Background: a robot measures its travel with a magnet in a small acetal gear. This part carries that gear in a single ball bearing. Positions run outward from the bearing's inboard face.

- Bearing: 2 × 5 × 2.5 mm, already fixed in a wall. Its inner ring is 2.9 mm across at the faces.
- The part goes in from inboard, through a 4.4 mm hole.
- Gear: its hub bears on the ring's outboard face, at 2.5 mm. Its bore is 1.65 mm and runs from there to 5.2 mm, where the magnet lies. The magnet must not be pushed.
- The gear must not slip or come off, and the ring must be held between gear and shaft without end play.
- Speed up to 5,700 rpm; torque from friction only.

Make 20 a year.

A 2 mm pin with three diameters is bar work, in stainless steel 303.

The head, 2.8 × 0.8 mm, bears on the inner ring and stays inside its 2.9 mm face. The seat is 1.99 mm across and slides into the bearing. It is 2.4 mm long, 0.1 mm shorter than the bearing, so the gear's hub meets the ring before it meets the shaft's step, and the ring is held without play.

The end must grip the gear yet pass a 2 mm bore. It is turned to 1.7 mm and knurled; the crests rise to 1.9 mm at most, which clears the bearing and bites into the 1.65 mm acetal bore. A 0.3 mm chamfer starts the press.

Overall the shank is 5.1 mm long, so it stops 0.1 mm short of the magnet. The end is turned and knurled first, while the bar behind it is still thick.

CAD program (build123d, mm):

```python
"""Encoder shaft. Its knurled end passes through the bearing and is pressed into the gear."""

from build123d import *

ON = (Align.CENTER, Align.CENTER, Align.MIN)
UNDER = (Align.CENTER, Align.CENTER, Align.MAX)
LEAD_IN = 0.3
AXLE_PLAY = 0.01
ENCODER_BEARING = (2, 5, 2.5)  # MR52ZZ
ENCODER_SHAFT_L, ENCODER_HEAD_D, ENCODER_HEAD_H = 5.1, 2.8, 0.8
KNURL_D = 1.7
KNURL_L = 2.7

with BuildPart() as shaft:
    Cylinder(KNURL_D / 2, ENCODER_SHAFT_L, align=ON)
    chamfer(shaft.edges().sort_by(Axis.Z)[-1], LEAD_IN)
    Cylinder((ENCODER_BEARING[0] - AXLE_PLAY) / 2, ENCODER_SHAFT_L - KNURL_L, align=ON)
    Cylinder(ENCODER_HEAD_D / 2, ENCODER_HEAD_H, align=UNDER)

result = shaft.part
```
